Two lithium cells keep a robot's position counters alive. They lie side by side on a steel plate inside the upper arm, which swings them through every attitude. Something must hold them down and let a fitter change them.

- Cells: 17 mm across, 45 mm long, 24 g each, axes 18 mm apart.
- The plate has four M3 threads, 24 mm either side of the cells' middle, and 16 and 28 mm from their near ends.
- Leads leave at the near ends, on top. Keep these free.
- Nothing stops the cells at their far ends. At their near ends the wall of a plastic cap stands 6 mm off.
- A foam pad of 30 x 20 x 3 mm, glued to the part, may press on the cells. It wants a squeeze of about a third.
- Dry inside, with wires near by.
- 3,000 a year.

The cells weigh 48 g together, so a strip of 1 mm steel is ample. DC01 bends to an inside radius of 1 mm without trouble, and zinc protects it. Laser and press brake need no tool of their own.

The strip is 22 mm wide and bridges both cells like a hat. Inside it is 36 mm wide against 35 mm of cells, so it drops over them with 0.4 mm on each side, beside 0.1 mm of tape. Its roof is 19 mm above the plate. The pad fills the 2 mm over the cells, squeezed from 3 mm, and takes up the scatter in cell diameter.

A tab 14 mm wide runs on from the roof and bends down past the far ends, 0.4 mm clear with its tape, so the cells can't slide out that way. The near ends stay open for the leads. Only the pad's grip holds the cells that way; if it slips, the cap stops them after 6 mm, still under the strip. Two feet, each with two 3.4 mm holes, meet the plate's threads.

Bare steel can short the cells once it rubs through their sleeves. The tab reaches across both far ends, the sides stand close beside the cells, and cage and plate are screwed together. So, once the cage is zinc-plated, the inner faces and edges of tab and sides get polyimide tape 0.1 mm thick. The plate's designer is asked for the same tape under the cells, 36 mm wide and 51 mm long, from the cap's wall to their far ends. It lifts them by 0.1 mm, so the pad is squeezed to 1.9 mm, by 37%, which is still about a third.

Square corners and the laser's sharp edges could cut the wires beside them. So the free corners of feet and tab are rounded to 2 mm, and the blank is tumbled before it is bent and zinc-plated.

The model, in FreeCAD:

```python
"""Battery cage. The plate's face is z = 0; the cells' middle lies at x = 7.5, their near ends at y = 35 and their far ends toward +y."""

import FreeCAD as App
import Part
from FreeCAD import Vector

CLEAR = {3: 3.4, 4: 4.5, 5: 5.5, 6: 6.6, 8: 9}

CELL_D, CELL_L, CELLS, CELL_Y = 17, 45, (-1.5, 16.5), 35
CAGE_T, CAGE_Y, CAGE_FOOT, CAGE_TAB = 1, (46, 68), 10, 14
CAGE_H = CELL_D + 2
CAGE_CORNER = 2  # radius of the free corners, which have wires beside them
CAGE_SIDES = (CELLS[0] - CELL_D / 2 - 0.5, CELLS[1] + CELL_D / 2 + 0.5)
CAGE_SCREWS = [(x, y) for x in (CAGE_SIDES[0] - 6, CAGE_SIDES[1] + 6) for y in (CAGE_Y[0] + 5, CAGE_Y[1] - 5)]


def bent_strip(normal, middle, thickness, radius):
    """The section of a bent sheet, from the corners of its middle line."""
    bend, offset = radius + thickness / 2, thickness / 2
    edges = []
    point = middle[0] + normal.cross(middle[1] - middle[0]).normalize() * offset
    # Along one side of the sheet, then back along the other; all bends are square
    for path in (middle, middle[::-1]):
        for before, corner, after in zip(path, path[1:], path[2:]):
            into, out = (corner - before).normalize(), (after - corner).normalize()
            centre = corner + (out - into) * bend
            a = corner - into * bend + normal.cross(into) * offset
            b = corner + out * bend + normal.cross(out) * offset
            m = centre + (into - out).normalize() * (a - centre).Length
            edges += [Part.makeLine(point, a), Part.Arc(a, m, b).toShape()]
            point = b
        near = path[-1] + normal.cross(out) * offset
        far = path[-1] - normal.cross(out) * offset
        edges += [Part.makeLine(point, near), Part.makeLine(near, far)]
        point = far
    return Part.Face(Part.Wire(edges))


# The insulating tape inside the sides and the tab isn't drawn
(left, right), half, top = CAGE_SIDES, CAGE_T / 2, CAGE_H + CAGE_T / 2
end = CELL_Y + CELL_L + 0.5 + half

middle = [(left - CAGE_FOOT, half), (left - half, half), (left - half, top), (right + half, top), (right + half, half),
          (right + CAGE_FOOT, half)]
cage = bent_strip(Vector(0, 1, 0), [Vector(x, CAGE_Y[0], z) for x, z in middle], CAGE_T, CAGE_T)
cage = cage.extrude(Vector(0, CAGE_Y[1] - CAGE_Y[0], 0))

tab_x = (left + right) / 2 - CAGE_TAB / 2
middle = [(CAGE_Y[1], top), (end, top), (end, top - 9)]
tab = bent_strip(Vector(1, 0, 0), [Vector(tab_x, y, z) for y, z in middle], CAGE_T, CAGE_T)
cage = cage.fuse(tab.extrude(Vector(CAGE_TAB, 0, 0))).removeSplitter()

# The free corners of the feet and of the tab
corners = []
for edge in cage.Edges:
    c = edge.CenterOfMass
    at_foot = min(abs(c.x - left + CAGE_FOOT), abs(c.x - right - CAGE_FOOT)) < 1e-3 and abs(c.z - half) < 1e-3
    at_tab = abs(c.y - end) < 1e-3 and abs(c.z - (top - 9)) < 1e-3
    # The end edges across the sheet's thickness
    if (at_foot or at_tab) and abs(edge.Length - CAGE_T) < 1e-3:
        corners.append(edge)
cage = cage.makeFillet(CAGE_CORNER, corners)

for x, y in CAGE_SCREWS:
    cage = cage.cut(Part.makeCylinder(CLEAR[3] / 2, CAGE_T + 2, Vector(x, y, -1)))

result = cage
Part.show(result)
```
